The wiring behind a robot gripper's drive needs a cover that can be wiped clean and taken off for service. Set the datum at the rear face of the upright rear plate, x forward, z = 0 on the deck's top.

The rear plate is 8 mm thick and 132.6 mm wide, and its top edge is at z = 50.3 with 2 mm corners. The deck is 8 mm thick and 133 mm wide, with M3 threads in each side at x = 22 and 96, z = −4. The drive's body starts at x = 114. Leads lie loose between plate and drive. The cover bears only a hand's touch, but it moves fast with the arm, so it must not rattle, and it should be light. Cleanroom air; 300 needed yearly.

Three sides need covering, as the rear plate closes the back and the drive stands in front. So the hood is one strip of 1.5 mm stainless 304, laser-cut and folded twice into a channel. It needs no welds and wipes clean without paint.

Inside it is 133 mm wide, so its sides lie against the deck, where two M3 screws a side hold them still. The roof's underside is at z = 50.5, 0.2 mm over the rear plate. The inner bend radius of 1.5 mm clears that plate's 2 mm corners.

It runs from the plate's rear face to x = 109 and stops 5 mm short of the drive, so it lifts off without disturbing it. The sides reach down to z = −9, 1 mm past the deck, and hide its edge. Left square from the laser, the hood's own edges could cut a hand that wipes or lifts it, so they are broken by 0.3 mm all round, on both faces, before the sheet is folded. The program draws them square and states the break in a comment.

The part in CadQuery (millimetres):

```python
"""Hand hood. Here y points forward and x across, and the origin lies 54.5 mm in front of the rear plate's rear face, with z = 0 on the deck's top.
HOOD_FIXINGS and HOOD_END count forward from the robot's wrist centre, 106 mm behind that face."""

import cadquery as cq

FLANGE_OUT = 80
CLEAR = {3: 3.4, 4: 4.5, 5: 5.5, 6: 6.6, 8: 9, 10: 11, 16: 17.5}

SHEET = 1.5


def strip(half_width, low, top, half):
    """Sheet folded at right angles, with an inner radius of one thickness; half its width lies to each side."""

    def block(x, z, radius):
        return (
            cq.Workplane("XY", origin=(0, 0, low))
            .box(2 * x, 2 * half, z - low, centered=(True, True, False))
            .edges("|Y and >Z")
            .fillet(radius)
        )

    return block(half_width, top, 2 * SHEET).cut(block(half_width - SHEET, top - SHEET, SHEET))


ADAPTER_LENGTH = 26
HAND_PLATE = 8
HAND_HALF = 68
HAND_TOP = 52
HOOD_END = 215
HAND_BACK = FLANGE_OUT + ADAPTER_LENGTH
HOOD_FIXINGS = [(128, 0), (202, 0)]
HOOD_MIDDLE = (HAND_BACK + HOOD_END) / 2

screws = (
    cq.Workplane("YZ", origin=(0, -HOOD_MIDDLE, -HAND_PLATE / 2))
    .pushPoints(HOOD_FIXINGS)
    .circle(CLEAR[3] / 2)
    .extrude(HAND_HALF + 1, both=True)
)

result = strip(HAND_HALF, -HAND_PLATE - 1, HAND_TOP, HOOD_END - HOOD_MIDDLE).cut(screws)
```
